This shaft carries one overhung wheel of a 585 kg platform and drives it. Positions run outward from the gearbox's mounting face.

- Inner roller bearing: bore 20, from 6 to 20 mm. Outer roller bearing: bore 25, from 52 to 67 mm.
- Gear: bore 28, from 31 to 50 mm, 8 mm key. A hardened 25 mm ring fills 50 to 52 and must bear on the gear's face.
- Lip seal: 25 mm, from 69.5 to 74.5 mm.
- Wheel hub: bore tapered 1:10 from 25 mm at 77, ending at 112 mm, 6 mm key. It must come off in service and sit without play.
- Wheel load acts at 134.5 mm: 3.4 kN at a floor joint. Peak torque is 100 N m, and the rollers' side thrust adds 100 N m of bending.
- 400 a year.

Bending is worst under the outer bearing, 75 mm inside the wheel's middle. There 3.4 kN gives 255 N m, and side thrust makes it 355 N m. On 25 mm that is about 230 MPa, reversing as the wheel turns. Quenched and tempered 42CrMo4 has the strength for it.

The diameters step so that everything slides on from its own end. The gear goes over the 25 mm part and presses onto 28 mm, against a 34 mm collar. The inner bearing meets a 31 mm shoulder from the other side. The gear seat stops 0.5 mm short of the gear's face, so the ring bears on the gear and not on the shaft.

The taper ends at 111 mm, 1 mm inside the hub, so an M16 x 1.5 nut always draws the hub tight. A 13.6 mm relief lets the thread run out.

The taper keeps its 1:10 up to the end chamfer: it runs from 25.02 mm at 77 to 21.67 mm at 110.5 mm, with the chamfer beyond it. If the chamfer brought the small diameter of 111 mm, 21.62 mm, forward to 110.5 mm, the hub would bear at the wide end only, with 0.05 mm of play at the other, and rock under the wheel load.

The hub's bore must be as true between its own 0.5 mm chamfers. Its designer is asked for 24.97 mm at 77.5 and 21.57 mm at 111.5 mm. With the end diameters, 25.02 and 21.52 mm, brought in to those places, it would bear at the narrow end only, with 0.1 mm of play at the wide one.

The shaft is turned from bar, its keyways are milled, and seats and taper are ground.

The part in OpenSCAD (millimetres):

```openscad
// Output shaft.

$fn = 96;

LEAD_IN = 0.5;
OUTPUT_GEAR = [31, 50];
INNER_SEAT = 6;
PRESS = 0.02;
TAPER_FROM = 77;
TAPER_TO = 111;
TAPER_D = 25 + PRESS;
TAPER = 0.1;     // 1:10
WHEEL_THREAD = [16, 1.5];
THREAD_FROM = 114;
THREAD_TO = 137;
GEAR_SEAT_END = OUTPUT_GEAR[1] - 0.5;     // short of the gear's face, on which the support ring bears

// [diameter, from z, to z, end diameter if tapered]
OUTPUT_SHAFT = [
    [20 + PRESS, INNER_SEAT, 20],
    [31, 20, 26],
    [34, 26, OUTPUT_GEAR[0]],
    [28 + PRESS, OUTPUT_GEAR[0], GEAR_SEAT_END],
    [TAPER_D, GEAR_SEAT_END, TAPER_FROM],
    [TAPER_D, TAPER_FROM, TAPER_TO, TAPER_D - TAPER * (TAPER_TO - TAPER_FROM)],
    [13.6, TAPER_TO, THREAD_FROM],
    [WHEEL_THREAD[0], THREAD_FROM, THREAD_TO]
];

// [width, height, length, floor, middle]
OUTPUT_GEAR_KEY = [8, 7, 16, 10, 40];
HUB_KEY = [6, 6, 22, 8, 95];

function end_d(step) = len(step) > 3 ? step[3] : step[0];

// [radius, z] along a stepped shaft; its ends and leading shoulders are chamfered.
function contour(steps, edge = LEAD_IN) = [
    for (k = [0 : len(steps) - 1])
        let (
            z0 = steps[k][1],
            z1 = steps[k][2],
            r0 = steps[k][0] / 2,
            r1 = end_d(steps[k]) / 2,
            before = k > 0 ? end_d(steps[k - 1]) / 2 : 0,
            after = k < len(steps) - 1 ? steps[k + 1][0] / 2 : 0,
            tip = r1 + (r0 - r1) * edge / (z1 - z0)     // a taper keeps its slope up to its end chamfer
        )
        each concat(
            r0 - before > 1.9 * edge ? [[r0 - edge, z0], [r0, z0 + edge]] : [[r0, z0]],
            r1 - after > 1.9 * edge ? [[tip, z1 - edge], [r1 - edge, z1]] : [[r1, z1]]
        )
];

// Revolves a stepped outside about z.
module turned(outside) {
    rotate_extrude()
        polygon(concat(
            [[0, outside[0][1]]],
            contour(outside),
            [[0, outside[len(outside) - 1][2]]]
        ));
}

// A closed keyway in a shaft, on its +x side.
module keyseat(key) {
    width = key[0];
    height = key[1];
    length = key[2];
    floor_x = key[3];
    middle = key[4];

    translate([floor_x, 0, middle])
        rotate([90, 0, 90])
            linear_extrude(height)
                hull()
                    for (side = [-1, 1])
                        translate([0, side * (length - width) / 2])
                            circle(d = width);
}

difference() {
    turned(OUTPUT_SHAFT);
    keyseat(OUTPUT_GEAR_KEY);
    keyseat(HUB_KEY);
}
```
